Four linear drives lie in the back of a robot hand's palm, and this part covers them; 500 a year, for indoor use with the odd knock. With x out of the palm, y toward the thumb and z up from the arm's face, it meets the palm shell at x 1.8, along an outline 71 mm wide at z 52.3 and 80.8 mm wide near z 115, and grips a 2 mm high lip of the wrist below. The drives reach back to x −12.5. The palm shell offers four 1.4 mm pilot holes, down to x 6.6, at (y, z) = (35.5, 119), (34.3, 73), (−39.4, 116.5) and (−36, 76). Four finger roots of 11.1 mm radius turn about x −0.5, z 135 to 136.5, at y −31.5, −12.3, 7 and 26.3.

A shallow lid with everything facing one way suits a two-plate mould, so I make it in PC-ABS with 1.6 mm walls and 1° of draft toward the seam. It is gated in the middle of its bottom edge.

Its back lies near x −17, which leaves room behind the drives. Four bosses run from there to the seam. The screw heads sit deep in them, at x −6, so a 12 mm screw reaches through the seam and bites 4.2 mm into the palm shell.

At the top the cover is cut open for the finger roots. Only a thin lip behind x −12 remains, 0.4 mm clear of their 11.1 mm radius. Its edge rises over each knuckle and dips between them, where the skin is also hollowed by about 1.4 mm.

CAD program (FreeCAD, mm):

```python
"""Back cover."""

import math
import FreeCAD as App
import Part
from FreeCAD import Vector

DRAFT = 1
SEAM_X, PALM_FOOT, WALL = 1.8, 52.3, 1.6
PALM_ROWS = [
    (PALM_FOOT, -16, 21.4, -36.8, 34.3, SEAM_X, 3.3, 3.4, 2.3),
    (60, -16.7, 22.7, -38.4, 36.2, SEAM_X, 3.4, 3.6, 2.6),
    (70, -17.3, 22.8, -39.7, 37.8, SEAM_X, 3.6, 3.8, 3),
    (79, -17.4, 20.4, -40.6, 38.1, SEAM_X, 3.7, 4, 3.4),
    (88, -17.4, 16.2, -41.3, 38.2, SEAM_X, 3.8, 4.6, 4),
    (98, -17.3, 14, -42.2, 38.5, SEAM_X, 3.8, 5, 5),
    (110, -17.1, 13.6, -42.3, 38.5, SEAM_X, 3.9, 5.5, 5.5),
    (120, -16.6, 13, -42.3, 38.5, SEAM_X, 4.1, 5.5, 5.5),
    (126, -16.1, 12.2, -42.1, 38.3, SEAM_X, 4.4, 5.5, 5.5),
    (131, -14.9, 10.2, -41.6, 37.8, SEAM_X, 4.8, 5.5, 5.5),
    (134.5, -13.1, 8.8, -41, 37.2, SEAM_X, 5, 5.5, 5.5),
    (137, -10.9, 7.8, -40.4, 36.6, SEAM_X, 5, 5.5, 5.5)]
DIMPLE_DEEP, DIMPLE_Z = 1.6, (116, 133)  # the hollows between the knuckles
SIDE_TOP = {-1: 126, 1: 123.2}
LIP_X = -12
SCALLOPS = [(-48, 145), (-48, 126), (-40, 130, 6), (-32, 134.6, 11), (-22, 130.6, 6), (-12.3, 136.6, 11), (-2.7, 131.4, 6), (7, 137, 11),
            (16.6, 131.4, 6), (26.3, 136.6, 11), (36, 131.5, 6), (45, 127), (45, 145)]
COVER_SCREWS = [(35.5, 119), (34.3, 73), (-39.4, 116.5), (-36, 76)]
COVER_SCREW_SEAT, COVER_SINK_D, COVER_HOLE_D, COVER_BOSS_D = -6, 3.3, 1.9, 5.2
FINGER_PITCH = 19.3
FINGERS = {"little": (-31.5, 135.1, 6, 37), "ring": (-12.3, 136.3, 3, 45.5), "middle": (7, 136.5, 0, 49.3), "index": (26.3, 136.4, -2, 45.5)}


def outline(corners, plane):
    """A face through the corners on a plane; a third number rounds that corner."""
    points, ends, edges = [plane(*c[:2]) for c in corners], [], []
    for k, (c, p) in enumerate(zip(corners, points)):
        if len(c) == 2:
            ends.append((p, p))
            continue
        a, b = points[k - 1] - p, points[(k + 1) % len(points)] - p
        u, v = Vector(a).normalize(), Vector(b).normalize()
        half = math.acos(u.dot(v)) / 2
        room = [side.Length * (0.49 if len(other) > 2 else 0.98) for side, other in ((a, corners[k - 1]), (b, corners[(k + 1) % len(points)]))]
        back = min(c[2] / math.tan(half), *room)
        r = back * math.tan(half)
        ends.append((p + u * back, p + v * back, p + (u + v).normalize() * (r / math.sin(half) - r)))
    for here, there in zip(ends, ends[1:] + ends[:1]):
        if len(here) == 3:
            edges.append(Part.Arc(here[0], here[2], here[1]).toShape())
        edges.append(Part.LineSegment(here[1], there[0]).toShape())
    return Part.Face(Part.Wire(edges))


def across(x):
    """The plane at this x, on which an outline is in y and z."""
    return lambda y, z: Vector(x, y, z)


def beside(y):
    """The plane at this y, on which an outline is in x and z."""
    return lambda x, z: Vector(x, y, z)


def even(rows, count):
    """Rows at even steps, on curves that pass through the given ones and never overshoot them."""
    steps = [math.hypot(b[0] - a[0], max(abs(v - u) for u, v in zip(a[1:5], b[1:5]))) for a, b in zip(rows, rows[1:])]
    rates = [[(v - u) / h for u, v in zip(a, b)] for a, b, h in zip(rows, rows[1:], steps)]
    slopes = [rates[0], *([2 * p * q / (p + q) if p * q > 0 else 0 for p, q in zip(a, b)] for a, b in zip(rates, rates[1:])), rates[-1]]
    out = []
    for i in range(count):
        s, k = i * sum(steps) / (count - 1), 0
        while k < len(steps) - 1 and s > steps[k]:
            s, k = s - steps[k], k + 1
        t, h = s / steps[k], steps[k]
        out.append([(1 + 2 * t) * (1 - t) ** 2 * a + t * (1 - t) ** 2 * h * p + t * t * (3 - 2 * t) * b + t * t * (t - 1) * h * q
                    for a, b, p, q in zip(rows[k], rows[k + 1], slopes[k], slopes[k + 1])])
    return out


def spline(points, first, last):
    """A cubic curve through the points, one unit of parameter apart, with these derivatives at its ends."""
    n = len(points) - 1
    second, second_last = points[0] + first * (1 / 3), points[-1] - last * (1 / 3)
    diagonal = [7 / 12] + [2 / 3] * (n - 3) + [7 / 12]
    poles = points[1:-1]
    poles[0] = poles[0] - second * 0.25
    poles[-1] = poles[-1] - second_last * 0.25
    for k in range(1, n - 1):
        f = 1 / (6 * diagonal[k - 1])
        diagonal[k] -= f / 6
        poles[k] = poles[k] - poles[k - 1] * f
    poles[-1] = poles[-1] * (1 / diagonal[-1])
    for k in reversed(range(n - 2)):
        poles[k] = (poles[k] - poles[k + 1] * (1 / 6)) * (1 / diagonal[k])
    curve = Part.BSplineCurve()
    curve.buildFromPolesMultsKnots([points[0], second, *poles, second_last, points[-1]],
                                   [4] + [1] * (n - 1) + [4], [float(k) for k in range(n + 1)], False, 3)
    return curve.toShape()


def section(row, lean_angle, spans, relief):
    """The outline of a row's back half. It leans in from the widest line by its angle; relief(y, z) sinks it."""
    z, x0, _, y0, y1, mid, back = row[:7]
    y, half, deep = (y0 + y1) / 2, (y1 - y0) / 2, x0 - mid
    lean, fine = math.tan(math.radians(lean_angle)) * abs(deep), []
    for k in range(401):
        t = k * math.pi / 400
        rise = math.sin(t) ** (2 / back) if 0 < k < 400 else 0
        out = y + (half - lean * rise) * math.copysign(abs(math.cos(t)) ** (2 / back), math.cos(t))
        fine.append(Vector(mid + (deep + relief(out, z)) * rise, out, z))
    run = [0]
    for a, b in zip(fine, fine[1:]):
        run.append(run[-1] + (b - a).Length)
    points, i = [fine[0]], 0
    for k in range(1, spans):
        s = run[-1] * k / spans
        while run[i + 1] <= s:
            i += 1
        points.append(fine[i] + (fine[i + 1] - fine[i]) * ((s - run[i]) / (run[i + 1] - run[i])))
    points.append(fine[-1])
    ways = [Vector(way * deep, -lean, 0).normalize() * (run[-1] / spans) for way in (1, -1)]
    return Part.Wire([spline(points, *ways), Part.LineSegment(Vector(mid, y0, z), Vector(mid, y1, z)).toShape()])


def skin(rows, under, lean_angle, count, spans, relief):
    """A smooth solid along z through the rows, lying `under` them by so much."""
    rows, wires = even(rows, count), []
    for k, row in enumerate(rows):
        a, b = rows[max(k - 1, 0)], rows[min(k + 1, count - 1)]
        inset = [under * min(math.hypot(1, (b[i] - a[i]) / (b[0] - a[0])), 1.5) * (1 if i % 2 else -1) for i in range(1, 5)]
        wires.append(section((row[0], *(v + d for v, d in zip(row[1:5], inset)), *row[5:]), lean_angle, spans, relief))
    return Part.makeLoft(wires, True, False, False, 8)


def peg(at, way, d, long, draft):
    """A round boss or core pin from a point along a direction, narrowing by its draft."""
    return Part.makeCone(d / 2, d / 2 - long * math.tan(math.radians(draft)), long, Vector(*at), Vector(*way))


def dimples(y, z):
    rise = min(max((z - DIMPLE_Z[0]) / (DIMPLE_Z[1] - DIMPLE_Z[0]), 0), 1) ** 2
    between = FINGERS["little"][0] < y < FINGERS["index"][0]
    return DIMPLE_DEEP * rise * between * math.sin(math.pi * (y - FINGERS["middle"][0]) / FINGER_PITCH) ** 2


def palm_rows(past):
    """The palm's rows; with `past` they run on so far below the foot and across the seam."""
    rows = [(*row[:5], SEAM_X + past, *row[6:]) for row in PALM_ROWS]
    return [(PALM_FOOT - past, *rows[0][1:]), *rows[1:]]


def back_skin(under=0, past=0):
    return skin(palm_rows(past), under, DRAFT, 22, 32, dimples)


def knuckle_opening():
    """What the fingers' roots take out of the back cover, half by half."""
    edge = lambda top: [(LIP_X, 145), (LIP_X, 129.9, 1.5), (-9.5, 128.3, 2), (-5.2, top + 0.2, 2), (4, top - 0.1), (4, 145)]
    return [outline(edge(top), beside(0)).extrude(Vector(0, 50 * side, 0)) for side, top in SIDE_TOP.items()]


def make_back_cover():
    room = back_skin(WALL, 1)
    room = room.cut([peg((-18, y, z), (1, 0, 0), COVER_BOSS_D + 0.4, 18 + SEAM_X, 0.5) for y, z in COVER_SCREWS])
    cover = back_skin().cut(room)
    cover = cover.cut(knuckle_opening())
    cover = cover.cut(outline(SCALLOPS, across(-20)).extrude(Vector(10, 0, 0)))
    for y, z in COVER_SCREWS:
        cover = cover.cut(peg((COVER_SCREW_SEAT, y, z), (-1, 0, 0), COVER_SINK_D, 12, -0.5))
        cover = cover.cut(peg((SEAM_X + 1, y, z), (-1, 0, 0), COVER_HOLE_D + 0.16, 10, 0.5))
    return cover.removeSplitter()


result = make_back_cover()
Part.show(result)
```
